A jack's oil reservoir is filled through an 8 mm hole in its upright wall, which is 1.5 mm thick and 105 mm across outside. This part closes the hole. It must keep mineral oil in and rain out, stay put when the air inside falls below atmospheric pressure, and come out and go back by hand, without tools, for topping up. Measured inward from the wall's outer face on the hole's axis, the next part inside is 14.5 mm away. The yearly need is 60,000.

A soft plug can seal and hold itself with no thread in the thin wall. Nitrile suits mineral oil, and compression moulding gives the whole shape at once.

The neck is 9 mm across, so the 8 mm hole squeezes it all round. Behind the wall it swells to a 10.5 mm bead, which resists being pulled out. The nose then tapers to 6 mm, so that it finds the hole and can be pushed in by thumb. It ends 7 mm in, well short of the part behind.

Outside, a 14 mm head, 2.5 mm thick, stops the plug from being drawn through and gives fingers an edge. The mould parts under the head, and the bead strips out because the rubber gives.

The part in CadQuery (millimetres):

```python
"""Filler plug."""

import cadquery as cq

EDGE_R = 1.5
TANK_T = 1.5
FILLER_D = 8
BUNG_HEAD_D, BUNG_HEAD_T, BUNG_D, BUNG_BEAD_D, BUNG_L = 14, 2.5, 9, 10.5, 7


plug = (
    cq.Workplane("XZ")
    .polyline([
        (0, BUNG_HEAD_T), (0, -BUNG_L), (FILLER_D / 2 - 1, -BUNG_L), (BUNG_BEAD_D / 2, -TANK_T - 1), (BUNG_D / 2, -TANK_T - 0.2),
        (BUNG_D / 2, 0), (BUNG_HEAD_D / 2, 0), (BUNG_HEAD_D / 2, BUNG_HEAD_T),
    ])
    .close()
    .revolve(360, (0, 0, 0), (0, 1, 0))
    .faces(">Z").edges().fillet(EDGE_R * 0.75)
)

result = plug
```
